- Stops the end of a flat cable so that a hand crimper strips 6 mm of jacket.
- Datum: the outer face of the tool's rear plate, with the axis of a 5.9 mm pin as y = 0. Forward is into the tool.
- The pin's 10 mm head can trap the part against the plate, with 0.3 mm of end play.
- Below the pin the plate has a cable slot 4 mm wide, closed at y = -5.6 and open at the far end.
- The stripping edges lie 14.35 mm forward of the datum.
- A spring coil round the pin, inside the tool, reaches y = -5.4.
- Cable beyond y = -10.5 must pass straight through to a cutter.
- Load: cable pushed by hand, up to 20 N.
- Dry indoor use, rubbed by cable ends; 50,000 a year.

The stop face has to sit 14.35 - 6 = 8.35 mm inside the plate, while the only fixing is outside it. A cranked strip does this in one piece: an 11 mm square eye under the pin's head, a riser through the slot and a short tongue across the cable's path.

I stamp it from 0.76 mm C45 in a progressive die, then harden it and zinc plate it against rubbing and rust. The riser is 3.6 mm wide in the 4 mm slot, so the slot keeps it from turning. It stands at y = -6.8, clear of the spring. The 1.2 mm inside bend just reaches the slot's closed end.

The tongue ends at y = -10.3 and leaves the rest of the slot open. With 20 N at its tip, 4.8 mm from where the strip leaves the eye, the stress there is 96 / 0.35, about 275 MPa, which hardened C45 carries.

The part in FreeCAD (millimetres):

```python
"""Strip guide, with +z forward. z = 0 is the eye's outer face, so the rear plate's outer face lies at z = STOP_T."""

import math

import FreeCAD as App
import Part
from FreeCAD import Vector

PLATE, GAP = 1.9, 13.3  # the face plates, and the nest between them, which is ground to thickness
CENTRE_HOLE = 6
CHANNEL = 11.6
SHORT_STRIP = 6
STOP_T, STOP_W, STOP_BEND, STOP_RISER, STOP_END = 0.76, 3.6, 1.2, -6.8, -10.3

STOP_EYE = 11

STOP_RISE = GAP / 2 + PLATE + STOP_T + CHANNEL / 2 - SHORT_STRIP

t, r, y = STOP_T, STOP_BEND, STOP_RISER


def upright_edges(shape, at_y):
    """The edges along z that lie at the given y."""
    return [
        e
        for e in shape.Edges
        if all(abs(v.Y - at_y) < 1e-6 for v in e.Vertexes)
        and abs(e.Vertexes[0].X - e.Vertexes[-1].X) < 1e-6
    ]


def point(py, pz):
    """A point of the stop's profile, on the stop's -x side."""
    return Vector(-STOP_W / 2, py, pz)


def line(a, b):
    return Part.LineSegment(a, b).toShape()


def arc(a, middle, b):
    return Part.Arc(a, middle, b).toShape()


eye = Part.makeBox(STOP_EYE, STOP_EYE, t, Vector(-STOP_EYE / 2, -STOP_EYE / 2, 0))
eye = eye.makeFillet(4, upright_edges(eye, STOP_EYE / 2))
eye = eye.makeFillet(3, upright_edges(eye, -STOP_EYE / 2))

# centres of the two bends, and the direction from a centre to the middle of its arcs
low = point(y + r, r + t)
high = point(y - t - r, STOP_RISE - r - t)
diagonal = Vector(0, math.sqrt(0.5), math.sqrt(0.5))

p = [
    point(0, 0),
    point(0, t),
    point(y + r, t),
    point(y, r + t),
    point(y, STOP_RISE - r - t),
    point(y - t - r, STOP_RISE),
    point(STOP_END, STOP_RISE),
    point(STOP_END, STOP_RISE - t),
    point(y - t - r, STOP_RISE - t),
    point(y - t, STOP_RISE - r - t),
    point(y - t, r + t),
    point(y + r, 0),
]
profile = Part.Wire(
    [
        line(p[0], p[1]),
        line(p[1], p[2]),
        arc(p[2], low - diagonal * r, p[3]),
        line(p[3], p[4]),
        arc(p[4], high + diagonal * (r + t), p[5]),
        line(p[5], p[6]),
        line(p[6], p[7]),
        line(p[7], p[8]),
        arc(p[8], high + diagonal * r, p[9]),
        line(p[9], p[10]),
        arc(p[10], low - diagonal * (r + t), p[11]),
        line(p[11], p[0]),
    ]
)
stop = Part.Face(profile).extrude(Vector(STOP_W, 0, 0))

hole = Part.makeCylinder(CENTRE_HOLE / 2, t)

result = eye.fuse(stop).cut(hole).removeSplitter()
Part.show(result)
```
